Inside a robot's body, an upright sheet-metal wall keeps wheel spray away from the electronics. At each end its top is notched to let a sensor pass, and water can splash through. A small pad must close that notch. Four per robot, 240 a year.

Datum: the wall's top edge, where it meets the back of an end plate. That plate leans 1° from the vertical, its foot outward.

- The notch runs 25 mm along the wall from the end plate and is 5 mm deep.
- A soft strip under the body comes down across the top, to 1.5 mm below the datum.
- The pad goes on the wall's dry side, behind the end plate's 18 mm wide arm.
- Splashes only, no pressure. The body above is lifted off for service.

The pad has only to cover a hole and give way to its neighbours, so it is closed-cell foam, which takes up no water. It is glued flat to the wall.

It is 5 mm thick. That gives the strip above a broad edge to land on, and the foam's top yields when the strip presses 1.5 mm into it.

It is about 37 mm long and 25 mm high. That laps the notch by 12 mm along the wall and 20 mm below, which is enough width for glue and for placing by hand. The end against the plate is cut at the plate's 1°, so it closes without a wedge-shaped gap. Both faces are alike, so the same pad turned over serves the opposite corner. It is laser-cut from sheet, with no tool.

CAD program (CadQuery, mm):

```python
"""Corner seal."""

import math
import cadquery as cq


def tan(degrees):
    return math.tan(math.radians(degrees))


NOSE_Y = -541
TAIL_Y = 512
WAIST_Z = 470
HALF_LENGTH = (TAIL_Y - NOSE_Y) / 2
DRAFT = 1  # degrees that the body's end walls lean, and the end plate with them
SHELL_T = 3.3
WELL_Z = 464
SEAL_T = 5
CORNER_SEAL = (470, 25)
PAD = (30, 75, 12)
PAD_GAP = 4


def shell_inside(half, z):
    """How far the inner face of the body's end wall lies from the middle of the body's length, at a height."""
    return half - SHELL_T + (WAIST_Z - z) * tan(DRAFT)


def post_face(z):
    """The same for the back of the end plate. PAD is a steel block on the frame, not this foam pad."""
    return shell_inside(HALF_LENGTH, z) - PAD_GAP - PAD[2]


def make_corner_seal():
    """Drawn flat: x runs along the wall from the middle of the body's length, y is the height above the ground, and z = 0 is mid-thickness.

    The datum, at the wall's top edge and the end plate's back, is at x = 507.3, y = 464.
    """
    start, low = CORNER_SEAL[0], WELL_Z - CORNER_SEAL[1]
    return (
        cq.Workplane("XY")
        .polyline([(post_face(low), low), (post_face(WELL_Z), WELL_Z), (start, WELL_Z), (start, low)])
        .close()
        .extrude(SEAL_T / 2, both=True)
    )


result = make_corner_seal()
```
